- Closes the hand opening through which a crew cleans a water strainer inside a robot's hull.
- Datum: the opening's centre, on the flat outer face of the stern.
- Opening: 108 mm wide, 112 mm high, corners of 24 mm radius.
- M6 nuts in the stern at ±58 mm across and ±60 mm up and down.
- Room: 70 mm to each side, between a pipe collar and the hull's side plate; 80 mm up and down.
- Keeps out stones and spray. The hull behind is vented and drained, so it need not be tight.
- No load but knocks.
- 60 a year.

Since the hull drains itself, a plain plate without a gasket is enough. It is laser-cut from 2 mm DC01 and painted, with no bends.

The plate measures 136 × 140 mm and so overlaps the opening by 14 mm all round. That covers the nuts at the corners, with 10 mm of plate beyond each screw's centre, and stays 2 mm inside the room at the sides. Corners are rounded to 10 mm, so they do not catch gloves or hose.

Four 6.6 mm holes match the nuts. Four ordinary M6 screws are slower to open than a latch, but they cannot shake loose unseen as easily, and nothing stands far out from the stern where the hose swings.

The model, in build123d:

```python
"""Stern hatch."""

from build123d import *

CLEAR = {3: 3.4, 4: 4.5, 5: 5.5, 6: 6.6, 8: 9, 10: 11, 12: 13.5}  # ISO 273 medium


def corners(a, b, centre=(0, 0)):
    return [(centre[0] + i * a / 2, centre[1] + j * b / 2) for i, j in ((1, 1), (-1, 1), (-1, -1), (1, -1))]


HATCH = (108, 112)
HATCH_RIM = 14
SKIN = 2


def discs(points, d, plane=Plane.XY):
    with BuildSketch(plane) as sketch:
        with Locations(*points):
            Circle(d / 2)
    return sketch.sketch


def pad(w, h, radius, plane=Plane.XY, points=((0, 0),)):
    with BuildSketch(plane) as sketch:
        with Locations(*points):
            RectangleRounded(w, h, radius) if radius else Rectangle(w, h)
    return sketch.sketch


def level(z):
    return Plane.XY.offset(z)


def drill(plane, points, d, depth):
    extrude(discs(points, d, plane), -depth, mode=Mode.SUBTRACT)


HATCH_SCREWS = corners(HATCH[0] + 8, HATCH[1] + 8)

with BuildPart() as hatch:
    extrude(pad(*(size + 2 * HATCH_RIM for size in HATCH), 10), SKIN)
    drill(level(SKIN), HATCH_SCREWS, CLEAR[6], SKIN)

result = hatch.part
```
